- Anchors the outer end of a viscometer's hairspring to the rotor's drive disc. At assembly the spring's tail is slid lengthwise until the instrument reads zero, then held for good.
- Datum: rotor axis and the disc's top face. The disc is aluminium, 2 mm thick, with a 3 mm hole at x 14.85, y 4 mm.
- Spring: strip 0.1 mm thick and 1.3 mm high, 4.0 to 5.3 mm above the disc. Its tail runs straight along y, from 0 to 9 mm, at x 15.4 mm. It must not be pierced or kinked.
- The next coil inwards lies 11 mm from the axis.
- A flag sweeps over, 13 mm above the disc.
- Pull of the spring: at most 0.075 N mm / 15.4 mm = 0.005 N.
- Clean, dry air inside the head; 1,500 pieces a year.

The tail has to slide and then stay put, so it is clamped against a flat by a screw and washer. The spring's pull of 0.005 N is negligible, and handling and the screw decide the sizes.

I turn the stud from brass C360, mill the flat and tap the hole. The body is 5 mm across and 9 mm high, which leaves 4 mm under the flag and 1.8 mm to the next coil.

- **Flat:** 0.5 mm outside the stud's centre, so it just meets the tail's inner face and the strip stays straight. It starts 3 mm up, 1 mm below the strip.
- **Screw hole:** M2, 6.4 mm above the disc. The screw passes 0.1 mm over the strip's upper edge, so the strip needs no hole, and a 5 mm washer covers its full height. Behind the flat, 3 mm of brass holds the thread.
- **Peg:** 2 mm long, knurled to 3.05 mm and pressed into the disc. The full round above it gives a shoulder 1 mm wide.

CAD program (FreeCAD, mm):

```python
"""Spring stud, drawn about its own axis, which stands at x 14.85, y 4 mm from the rotor's. Z = 0 is the disc's top face; DISC_Z and HAIR_Z are heights above the head's underside."""

import FreeCAD as App
import Part
from FreeCAD import Vector

LEFT = Vector(-1, 0, 0)
KNURLED = 0.05
DISC_Z = 29
DISC_T = 2
STUD_W = 5
STUD_L = 9
STUD_PEG = 3
STUD_FLAT = 0.5
STUD_STEP = 3
HAIR_W = 1.3
HAIR_Z = 35
DISC_TOP = DISC_Z + DISC_T
STUD_SCREW = HAIR_Z + HAIR_W + 1.1 - DISC_TOP


def turned(*outline):
    """Revolves an outline of (diameter, z) points into a solid."""
    points = [Vector(d / 2, 0, z) for d, z in outline]
    face = Part.Face(Part.makePolygon(points + points[:1]))
    return face.revolve(Vector(0, 0, 0), Vector(0, 0, 1), 360)


d = STUD_PEG + KNURLED
stud = turned((0, -DISC_T), (d - 0.3, -DISC_T), (d, 0.3 - DISC_T), (d, 0), (STUD_W, 0), (STUD_W, STUD_L), (0, STUD_L))
stud = stud.cut(Part.makeBox(STUD_W, STUD_W, STUD_L, Vector(STUD_FLAT, -STUD_W / 2, STUD_STEP)))
stud = stud.cut(Part.makeCylinder(1, STUD_W, Vector(STUD_FLAT, 0, STUD_SCREW), LEFT))

result = stud.removeSplitter()
Part.show(result)
```
